Beside the sweep roller of a cleaning robot runs a belt pulley, 37 mm across with its axis 27 mm above the floor, and it needs a cover toward the robot's outer side. The cover hangs from a flat 3 mm steel base whose underside is 66 mm above the floor. Taking the shaft's outer end as the datum, the base has an opening for the belt as far as 5 mm outboard. A nut 9 mm across stands 2 mm down from the base, 22 mm outboard and 15 mm ahead. A castor swivels 63 mm outboard and 71 mm behind, within a radius of 38 mm. Objects up to 12 mm high pass underneath, and the place gets wet and dirty. The need is 300 a year.

One folded angle does this: a flange under the base and a web down past the pulley. It is laser-cut from 2 mm mild steel and powder-coated, with no tooling.

The web hangs 13 mm outboard of the shaft's end. It runs from 30 mm ahead of the axis to 38 mm behind, so it overlaps the pulley on both sides. It ends 14 mm above the floor to let low objects pass, which leaves the lowest 6 mm of the pulley uncovered. Its lower corners are rounded to 12 mm.

The flange can't be as long as the web, because it would lie on the nut. It starts 4 mm ahead of the axis, and from there forward the web stands free, 6 mm below the base. The flange is 22 mm wide, which keeps its rear corner outside the castor's swing, and it has two 4.5 mm holes 26 mm apart.

The part in CadQuery (millimetres):

```python
"""Roller guard. Its web reaches forward past the flange, beside the nut.
The origin lies on the base's underside, 13 outboard of the shaft's end and 17 behind the axis; x points outboard, y to the rear and z up."""

import cadquery as cq

SIDES = (1, -1)
CLEAR = {3: 3.4, 4: 4.5, 5: 5.5, 6: 6.6}
SHEET = 2
BASE_Z = 66
GUARD_Y = (22, 64)
GUARD_Z = 14
GUARD_FLANGE = 22
GUARD_NOSE = 26

GUARD_HOLES = [(GUARD_FLANGE - 8, s * 13) for s in SIDES]

half, low, high = (GUARD_Y[1] - GUARD_Y[0]) / 2, GUARD_Z - BASE_Z, -3 * SHEET

# The section of a sheet, bent with an inside radius of one thickness.
flange = (
    cq.Workplane("XZ")
    .moveTo(GUARD_FLANGE, 0)
    .lineTo(2 * SHEET, 0)
    .tangentArcPoint((0, -2 * SHEET), relative=False)
    .lineTo(0, high)
    .lineTo(SHEET, high)
    .lineTo(SHEET, -2 * SHEET)
    .tangentArcPoint((2 * SHEET, -SHEET), relative=False)
    .lineTo(GUARD_FLANGE, -SHEET)
    .close()
    .extrude(half, both=True)
)

web = (
    cq.Workplane("YZ")
    .polyline([(-half - GUARD_NOSE, high), (-half - GUARD_NOSE, low), (half, low), (half, high)])
    .close()
    .extrude(SHEET)
    .edges("|X and <Z")
    .fillet(12)
    .edges("|X and >Z and <Y")
    .fillet(3)
)

result = (
    flange.union(web)
    .faces(">Z")
    .workplane(origin=(0, 0, 0))
    .pushPoints(GUARD_HOLES)
    .hole(CLEAR[4])
)
```
